Design the crushing roller for grapes and berries of 12 to 20 mm. Two of them turn toward each other at equal speed on shafts 53 mm apart. They must pull the fruit in and burst it, yet pass seeds 3 mm thick. Wet skin on metal has a friction coefficient of about 0.3.

Each roller sits on a 12 mm shaft (h9) and fills the 118 mm between a thrust washer and a gear hub. At the washer end, a 5 mm cross pin, 22 mm long and centred 3.35 mm inside the end face, joins it to the shaft. At the other end it is joined to a gear by four dogs at right angles, 5 mm wide, 5.5 mm long and reaching 14.5 mm from the axis. Both gears are at the crank end. The crank's shaft drives the first roller by its pin, that roller turns its gear, and the second gear turns the second roller.

A jam puts 25 N m through it. The pair may weigh 1.2 kg. It must rinse clean. 10,000 a year.

With a gap of 4.5 mm, a 20 mm berry meets the roller 39 degrees above the line of centres. A smooth surface would need a friction coefficient of 0.8 there, so the roller has 20 saw-tooth flutes about 2 mm deep. Tips and roots are rounded to 0.4 mm. The tip circle is 48.5 mm.

The flutes run straight, so the roller is an extrusion in aluminium 6063-T6, sawn, faced, reamed to 12.05 mm, slotted and anodised. It is solid, but left open, the 6 mm deep slots in its ends and the 0.05 mm play round the shaft would take in juice and not rinse clean. The slots, and the joint round the shaft at each end, are therefore sealed with food-grade silicone at assembly. At the gear end it goes in just before the dogs, which squeeze out the excess. At the other end it fills the slots over the pin and is wiped flush with the end face, so that the thrust washer stays free. At 0.49 kg each the pair meets the limit; in steel it would weigh almost 2.9 kg.

Each end has the same cross of slots, 5.2 mm wide and 6 mm deep, which takes either the pin or the dogs. The second roller can therefore be turned end for end, and its steep faces also lead into the gap. In a jam the pin presses on the slot with about 1,470 N at each side of the shaft. Over the pin's full width that would be 59 MPa, but a round pin meets the flat wall along a line. The aluminium yields there and the pin beds in by a few hundredths of a millimetre, which the drive can bear.

CAD program (FreeCAD, mm):

```python
"""Roller. Solid but for its bore and the slots in its ends, which are sealed with food-grade silicone at assembly."""

import math

import FreeCAD as App
import Part
from FreeCAD import Vector

DOG_W, DOG_CENTRES, DOG_L = 5, 24, 5.5  # four dogs on the hub reach into the roller
ROLLER_D, ROLLER_L, FLUTES, FLUTE_DEPTH, FLUTE_R, FLUTE_PHASE = 49, 118, 20, 2.4, 0.4, 3
SLOT_W, SLOT_DEPTH = DOG_W + 0.2, DOG_L + 0.5  # a cross in each end: for the dogs at the near end, the pin at the far one
SHAFT_D = 12
SHAFT_PLAY = 0.05  # bright bar h9 is used as drawn, so rollers, gears and crank are cut to it
BORE = SHAFT_D + SHAFT_PLAY


def polar(r, angle):
    return Vector(r * math.cos(math.radians(angle)), r * math.sin(math.radians(angle)), 0)


def cross(width):
    """The outline of a gear's dogs, and of the slots that take them."""
    c, h = DOG_CENTRES / 2, width / 2
    arm = [
        Part.LineSegment(Vector(h, -h, 0), Vector(c, -h, 0)).toShape(),
        Part.Arc(Vector(c, -h, 0), Vector(c + h, 0, 0), Vector(c, h, 0)).toShape(),
        Part.LineSegment(Vector(c, h, 0), Vector(h, h, 0)).toShape(),
    ]
    return Part.Wire([edge.rotated(Vector(0, 0, 0), Vector(0, 0, 1), angle)
                      for angle in (0, 90, 180, 270) for edge in arm])


def fluted_bar():
    """Saw-tooth flutes. The second roller is turned end for end, so that both lead into the gap with their steep faces."""
    points = [polar(r, FLUTE_PHASE + k * 360 / FLUTES) for k in range(FLUTES)
              for r in (ROLLER_D / 2, ROLLER_D / 2 - FLUTE_DEPTH)]
    bar = Part.Face(Part.makePolygon(points + points[:1])).extrude(Vector(0, 0, ROLLER_L))
    lengthwise = [edge for edge in bar.Edges if edge.BoundBox.ZLength > ROLLER_L / 2]
    return bar.makeFillet(FLUTE_R, lengthwise)


slots = Part.Face(cross(SLOT_W)).extrude(Vector(0, 0, SLOT_DEPTH))
roller = fluted_bar()
roller = roller.cut(Part.makeCylinder(BORE / 2, ROLLER_L))
for z in (0, ROLLER_L - SLOT_DEPTH):
    roller = roller.cut(slots.translated(Vector(0, 0, z)))

result = roller.removeSplitter()
Part.show(result)
```
